This part ends a robot's upper-arm tube and joins it to a joint housing. Take the seam face as datum. The housing has a Ø72 bore, and 19 radial grooves on an 18° pitch, one left out, 7.2 mm wide at the face and 1.2 mm deep with 45° flanks, out to Ø92. A vee clamp, 11 mm wide and centred on the seam, needs a Ø92 rim 2 mm thick with a 20° back; its lips reach in to Ø83.6. A Ø116 cover band seals on a face 5.8 mm from the seam. The Ø86 tube starts 24 mm from the seam, bored Ø80 for 26 mm, with a keyway 3.03 wide, 4.6 long and 1.5 deep in line with the missing groove. Wires need a Ø60 passage. The seam sees 150 N m at worst, in bending or twist. We need 8,000 a year.

Everything here except the teeth and one hole is round, so the flange is turned from extruded 6061-T6 tube; the teeth are then milled. It is anodised.

A Ø71.92 pilot centres it in the housing. Nineteen ridges, 1.1 mm high, fill the 1.2 mm grooves. They bear on their flanks and not on their tips, so the seam has no play. The missing ridge lets it close in one position only.

Behind the Ø92 rim the neck is Ø82, clear of the clamp's lips. The body then steps out to Ø116 for the cover band and tapers to the tube's Ø86.

A sleeve 25 mm long and Ø79.88 is bonded into the tube with a 0.06 mm glue line. In twist the glue sees 150,000 / (2π × 40² × 25) = 0.6 MPa, and about twice that in bending. A 3 mm dowel through the sleeve's 3 mm wall runs in the keyway and sets the angle while the glue cures. The bore is Ø66 at its narrowest.

The model, in build123d:

```python
"""Tube flange."""

from math import hypot, radians, tan
from build123d import *

PLAY = 0.04
TUBE_BOND, TUBE_SKIM = 0.06, 0.5  # epoxy line in a tube's end, which is bored so much wider a side
DOWEL_TIGHT = 0.02
DOWEL_D = 3
DOWEL = 8
LEAD = 0.4  # lead-in chamfer
SEAM_R = 58
SEAM_FLANGE_R, SEAM_NECK_R, SEAM_BORE_R = 46, 41, 36
SEAM_RIM, SEAM_FLANK = 2, 20  # flange thickness at its edge, and its flank's angle
SEAM_ROOT = SEAM_RIM + (SEAM_FLANGE_R - SEAM_NECK_R) * tan(radians(SEAM_FLANK))
TEETH, TOOTH_HIGH, TOOTH_TIP = 20, 1.2, 4.8
TOOTH_TURNS, TOOTH_PRESS = [360 * k / TEETH for k in range(1, TEETH)], 0.007  # one tooth is left out, so that a seam closes in one position only
RIDGE_R, RIDGE_HIGH, RIDGE_ROOT = 39.5, TOOTH_HIGH - 0.1, TOOTH_TIP / 2 + TOOTH_HIGH + TOOTH_PRESS  # both flanks bear, so the seam has no backlash
CLAMP_WIDE = 11
UPPER_TUBE_R, UPPER_WALL, UPPER_FLARE = 43, 3.5, (9, 24)
FORE_TUBE_R, FORE_WALL, FORE_FLARE, FORE_END = 37.5, 3, (3, 14), 3
LAP = 25  # bonded length in each tube end
UPPER_SEAT_R, FORE_SEAT_R = UPPER_TUBE_R - UPPER_WALL + TUBE_SKIM, FORE_TUBE_R - FORE_WALL + TUBE_SKIM
KEY_AT = 2.6
UPPER_KEY_TURN, FORE_KEY_TURN = 0, 90
DOWN = (Align.CENTER, Align.CENTER, Align.MAX)
TO_X = Rot(0, 90, 0)


def broken(points):
    """A closed outline's points; a positive third number breaks that corner by so much."""
    out = []
    for k, (r, z, *edge) in enumerate(points):
        cut = max([0, *edge])
        for q in (points[k - 1], points[(k + 1) % len(points)]) if cut else ():
            step = cut / hypot(q[0] - r, q[1] - z)
            out.append((r + (q[0] - r) * step, z + (q[1] - z) * step))
        out += [] if cut else [(r, z)]
    return out


def spin(points, mode=Mode.ADD, axis=Axis.Z):
    """Revolves an outline of (radius, height) about Z or X; a negative third number rounds that corner."""
    with BuildSketch(Plane.XZ if axis == Axis.Z else Plane.ZX) as outline:
        with BuildLine():
            Polyline(*broken(points), close=True)
        make_face()
        for r, z, *edge in points:
            if edge and edge[0] < 0:
                fillet(outline.vertices().sort_by_distance((r, z, 0))[0], -edge[0])
    revolve(outline.sketch, axis, mode=mode)


def ring(inner, outer, low, high):
    return [(inner, low), (outer, low), (outer, high), (inner, high)]


def drilled(d, depth):
    """A hole down from each current location."""
    Cylinder(d / 2, depth, align=DOWN, mode=Mode.SUBTRACT)


def face_teeth(ridges):
    """The radial grooves of a clamped seam, or the ridges that fill them."""
    high, root = (RIDGE_HIGH, RIDGE_ROOT) if ridges else (TOOTH_HIGH, TOOTH_TIP / 2 + TOOTH_HIGH)
    with BuildPart() as teeth:
        with BuildSketch(*[Plane(Rot(0, 0, turn) * Plane.YZ.offset(SEAM_BORE_R - 1).location) for turn in TOOTH_TURNS]):
            Polygon((-root, 0), (high - root, -high), (root - high, -high), (root, 0), align=None)
        extrude(amount=SEAM_FLANGE_R - SEAM_BORE_R + 2)
        if ridges:
            spin(ring(RIDGE_R, SEAM_FLANGE_R, -high, 0), Mode.INTERSECT)
    return teeth.part


def lap_key(seat_r, turn, shoulder):
    """Where a lap's dowel stands, with its z pointing outward."""
    return Rot(0, 0, turn) * Pos(seat_r - TUBE_BOND, 0, shoulder + KEY_AT) * TO_X


LAP_KEYS = {"Tube flange": lap_key(UPPER_SEAT_R, UPPER_KEY_TURN, UPPER_FLARE[1]), "Forearm root": lap_key(FORE_SEAT_R, FORE_KEY_TURN, FORE_FLARE[1]),
            "Forearm end": lap_key(FORE_SEAT_R, FORE_KEY_TURN, FORE_END)}


def key_hole(name):
    with Locations(LAP_KEYS[name]):
        drilled(DOWEL_D - DOWEL_TIGHT, DOWEL)


def tube_flange_outline():
    lap, pilot, end = UPPER_SEAT_R - TUBE_BOND, SEAM_BORE_R - PLAY, UPPER_FLARE[1] + LAP
    return [(pilot, -4, LEAD), (pilot, 0), (SEAM_FLANGE_R, 0), (SEAM_FLANGE_R, SEAM_RIM), (SEAM_NECK_R, SEAM_ROOT), (SEAM_NECK_R, CLAMP_WIDE / 2 + 0.3),
            (SEAM_R, CLAMP_WIDE / 2 + 0.3), (SEAM_R, UPPER_FLARE[0]), (UPPER_TUBE_R, UPPER_FLARE[1]), (lap, UPPER_FLARE[1]), (lap, end, 0.6),
            (lap - 3, end), (lap - 3, 10), (SEAM_BORE_R - 3, 4), (SEAM_BORE_R - 3, -4, LEAD)]


with BuildPart() as part:
    spin(tube_flange_outline())
    add(face_teeth(True))
    key_hole("Tube flange")

result = part.part
```
